- Purpose: give a screw head a durable seat in an aluminium vacuum chuck, which comes off its spindle once a year.
- Datum: the spindle flange's face, on the screw's axis.
- The chuck is 5 mm thick and stands on that flange. An M7 x 0.5 thread runs right through it.
- An M2 x 6 cap screw (head Ø3.8, 2 mm high) goes down into the flange and needs at least 3 mm of thread there.
- The screw must press the chuck itself onto the flange.
- A wafer lies on the chuck's upper face, so bush and screw stay below it.
- Clamping force: 2.07 mm² x 200 N/mm² = about 410 N.
- The bush is set from above.
- Clean air, vacuum nearby, 15 to 35 °C.
- Three for each machine, 450 a year.

A screw head that turns on the chuck every year would wear its coating and shed particles beside the wafer. The bush takes that rubbing instead. It is turned from 303 stainless, tumbled and passivated.

Its length is 4.6 mm in a 5 mm chuck, so it can sit 0.2 mm below both faces. The lower gap matters most: if the bush touched the flange, the screw would clamp the bush and leave the chuck loose. As it is, the force passes through the M7 thread into the chuck.

The floor is 2.5 mm thick. The screw then reaches 6 - 2.7 = 3.3 mm into the spindle, and its head ends 0.3 mm below the wafer. Under the head, 410 N on 7.5 mm² is 55 N/mm², which 303 carries easily.

The Ø4 bore leaves 0.1 mm round the head, and the Ø2.2 hole guides the screw. A slot 1.2 mm wide and 0.8 mm deep across the top takes a driver.

The part in build123d (millimetres):

```python
"""Chuck bush. Screwed into the chuck with a sealing thread locker. It stops short of the flange, so the screw on its floor draws the chuck itself down.
Origin on the screw's axis at the bush's lower face, 0.2 mm above the flange's face; z points up, toward the wafer."""

from build123d import *

UP = (0, 0, 1)
ON_FLOOR = (Align.CENTER, Align.CENTER, Align.MIN)
CLOSE_FIT = {2: 2.2, 3: 3.2}  # ISO 273 fine
LEAD_IN = 0.3
CHUCK_T = 5
BUSH_D = 7
BUSH_BORE, BUSH_SLOT_W = 4, 1.2
BUSH_FLOOR, BUSH_SLOT_DEEP = 2.5, 0.8
BUSH_SINK = 0.2  # under both faces of the chuck
BUSH_L = CHUCK_T - 2 * BUSH_SINK


def at(point, way=UP, x=None):
    """A place whose z axis points that way."""
    return Plane(origin=point, x_dir=x, z_dir=way).location


def block(xs, ys, zs, mode=Mode.ADD):
    with Locations((sum(xs) / 2, sum(ys) / 2, sum(zs) / 2)):
        Box(abs(xs[1] - xs[0]), abs(ys[1] - ys[0]), abs(zs[1] - zs[0]), mode=mode)


def boss(points, way, d, length, mode=Mode.ADD):
    with Locations(*[at(point, way) for point in points]):
        Cylinder(d / 2, length, align=ON_FLOOR, mode=mode)


def drill(points, way, d, depth):
    boss(points, way, d, depth, Mode.SUBTRACT)


with BuildPart() as part:
    Cylinder(BUSH_D / 2, BUSH_L, align=ON_FLOOR)
    chamfer(part.edges().filter_by(GeomType.CIRCLE), LEAD_IN)
    drill([(0, 0, 0)], UP, CLOSE_FIT[2], BUSH_L)
    drill([(0, 0, BUSH_FLOOR)], UP, BUSH_BORE, BUSH_L)
    block((-BUSH_D, BUSH_D), (-BUSH_SLOT_W / 2, BUSH_SLOT_W / 2), (BUSH_L - BUSH_SLOT_DEEP, BUSH_L), Mode.SUBTRACT)

result = part.part
```
